The lower cover closes a micro servo, guides its circuit board and lets out its lead.

Datum: z = 0 lies 4.5 mm under the middle case, at the middle of the body.

- Middle case: 23 × 12.2 mm, corner radius 0.6, lower face at z = 4.5. Its open bay, 10 mm wide from x = -10.5 to 0.85, can locate the cover. Posts of 1.65 mm radius round the screws fill the bay's two outer corners.
- Board: 18 × 8.4 mm, its corners chamfered by 1 mm to pass the screws, centred, underside at z = 2.2, held by its solder joints. The motor, 10 mm wide, stands on it from x = 1.9 to 9.9. Components and pins hang under it, the pins to z = 1.6.
- Four 1.4 mm screws at (±10.2, ±4.8), driven from below. Heads are 2.3 mm across and 0.9 mm high, seat at z = 1 and must not stand out.
- Lead: three 1 mm cores side by side, leaving at the -x end right under the middle case. They must not slide. A bead of glue anchors them inside the end wall; it is 5.4 mm wide and reaches from x = -10.5 to -9.1 and from z = 3.1 to 6.5.
- Dry use; 100,000 covers a year.

A thin tray with ribs, recesses and a notch suits injection moulding; PA6-GF30 keeps a 1 mm wall and a 0.9 mm floor stiff.

Each corner has a recess 3.2 × 2.8 mm and 1 mm deep, so the 0.9 mm heads stay 0.1 mm inside. The floor steps up over it to z = 1.9, still 0.3 mm under the board. Posts of 1.35 mm radius surround the 1.5 mm screw holes.

Four ribs do two jobs. Their inner faces stand 8.8 mm apart and guide the board with 0.2 mm a side. Their tops rise 0.8 mm into the bay as tongues, 9.8 mm over the outside, and locate the cover with 0.1 mm a side. Chamfered tips help them in.

The lead's notch is 3.2 mm wide and 1 mm deep. A round ridge across it stands 0.2 mm high and squeezes the cores by a fifth against the middle case. It only steadies them: a tug goes through the bead of glue, 1.1 mm wider than the notch on each side, into the end wall.

The model, in CadQuery:

```python
"""Bottom cover."""

import math

import cadquery as cq

LENGTH = 23
WIDTH = 12.2
CORNER_R = 0.6
LOWER_SEAM = 4.5
BASE_EDGE_R = 0.4
WALL, FLOOR = 1, 0.9
DRAFT = 1
CORE_DRAFT = 0.5
BLEND_R = 0.4
LEAD_IN = 0.3
ROOT_R = 0.25
FINE_LEAD_IN = 0.1
SEAT_PLAY = 0.05  # a side
LOOSE_PLAY = 0.1  # a side
SCREW_INSET = 1.3
SCREW_X, SCREW_Y = LENGTH / 2 - SCREW_INSET, WIDTH / 2 - SCREW_INSET
RECESS_LENGTH, RECESS_H = 3.2, 1
RECESS_WIDTH = 2.8
CLEAR_D = 1.5
POST_R, BASE_POST_R = 1.65, 1.35
OUTPUT_X = -5.5
CENTRES = 5.7
PIN_X = OUTPUT_X + CENTRES
MOTOR_X = PIN_X + CENTRES
MOTOR_FLATS = 8
SKIRT_D = 9.8
BAY_WIDTH = SKIRT_D + 2 * LOOSE_PLAY
BAY_END = MOTOR_X - MOTOR_FLATS / 2 - SEAT_PLAY - WALL
BOARD_WIDTH = 8.4
BOARD_PLAY = 0.2  # a side
TONGUE_LENGTH, TONGUE_H = 1.4, 0.8
CORE_D = 1
NOTCH_WIDTH = 3.2
GRIP_H = 0.2  # of the ridge that squeezes the cores
SCREW_PLACES = [(sx * SCREW_X, sy * SCREW_Y) for sx in (-1, 1) for sy in (-1, 1)]


def room_outline(post_r):
    """The inside of a cover, with a round post at each screw."""
    return (
        cq.Sketch()
        .rect(LENGTH - 2 * WALL, WIDTH - 2 * WALL)
        .push(SCREW_PLACES)
        .circle(post_r, mode="s")
        .clean()
        .reset()
        .vertices()
        .fillet(BLEND_R)
        .reset()
        .faces()
        .val()
        .outerWire()
    )


def corner_blocks(length, width, height):
    """Four patches that reach so far in from the corners of the case."""
    return (
        cq.Workplane("XY")
        .rarray(LENGTH, WIDTH, 2, 2)
        .rect(2 * length, 2 * width)
        .extrude(height)
        .edges("|Z")
        .fillet(width - SCREW_INSET)
    )


def bottom_cover_skin():
    """The outside of the bottom cover, with a recess for a screw head at each corner."""
    recesses = corner_blocks(RECESS_LENGTH, RECESS_WIDTH, RECESS_H).faces(">Z").edges().fillet(ROOT_R)
    outline = cq.Sketch().rect(LENGTH, WIDTH).vertices().fillet(CORNER_R)
    return (
        cq.Workplane("XY", origin=(0, 0, LOWER_SEAM))
        .placeSketch(outline)
        .extrude(-LOWER_SEAM, taper=DRAFT)
        .faces("<Z")
        .edges()
        .fillet(BASE_EDGE_R)
        .cut(recesses)
    )


tongue_in, tongue_out = BOARD_WIDTH / 2 + BOARD_PLAY, BAY_WIDTH / 2 - LOOSE_PLAY
tongue_xs = (-SCREW_X + POST_R + BLEND_R + TONGUE_LENGTH / 2, BAY_END - BLEND_R - TONGUE_LENGTH / 2)

seam_outline = room_outline(BASE_POST_R)
draft_inset = (LOWER_SEAM - FLOOR) * math.tan(math.radians(CORE_DRAFT))
floor_outline = seam_outline.offset2D(-draft_inset, "intersection")[0]
# The front wall is a ruled spline surface, so its root fillets blend smoothly into those of the pads
front_y = WALL - WIDTH / 2
seam_edges = [
    cq.Edge.makeBezier([e.startPoint(), e.endPoint()]) if e.Center().y < front_y + 1e-3 else e
    for e in seam_outline.Edges()
]
core = cq.Solid.makeLoft(
    [
        cq.Wire.assembleEdges(seam_edges).moved(cq.Location((0, 0, LOWER_SEAM))),
        floor_outline.moved(cq.Location((0, 0, FLOOR))),
    ]
)
# Pads over the screw recesses; the board hangs on the motor, just clear of them
pads = corner_blocks(RECESS_LENGTH + WALL, RECESS_WIDTH + WALL, RECESS_H + FLOOR)
room = cq.Workplane(obj=core).cut(pads).faces("<Z").edges().fillet(ROOT_R)
cover = bottom_cover_skin().cut(room)

# Four ribs guide the board, and rise as tongues into the middle case
rib_points = [
    (tongue_in, FLOOR),
    (WIDTH / 2 - WALL / 2, FLOOR),
    (WIDTH / 2 - WALL / 2, LOWER_SEAM),
    (tongue_out, LOWER_SEAM),
    (tongue_out, LOWER_SEAM + TONGUE_H - LEAD_IN),
    (tongue_out - FINE_LEAD_IN, LOWER_SEAM + TONGUE_H),
    (tongue_in + SEAT_PLAY, LOWER_SEAM + TONGUE_H),
]
for x in tongue_xs:
    rib = (
        cq.Workplane("YZ", origin=(x - TONGUE_LENGTH / 2, 0, 0))
        .polyline(rib_points)
        .close()
        .extrude(TONGUE_LENGTH)
    )
    cover = cover.union(rib).union(rib.mirror("XZ"))

# Notch for the lead
notch = cq.Workplane("XY", origin=(-LENGTH / 2, 0, LOWER_SEAM - CORE_D)).box(
    3 * WALL, NOTCH_WIDTH, CORE_D, centered=(True, True, False)
)
cover = cover.cut(notch)

# A round ridge in the notch grips the lead against the middle case
ridge = cq.Workplane(
    "XZ", origin=((WALL - LENGTH) / 2, 0, LOWER_SEAM - CORE_D + GRIP_H - BLEND_R)
).cylinder(NOTCH_WIDTH, BLEND_R)
cover = cover.union(ridge)

screw_holes = cq.Workplane("XY").pushPoints(SCREW_PLACES).circle(CLEAR_D / 2).extrude(LOWER_SEAM)
result = cover.cut(screw_holes)
```
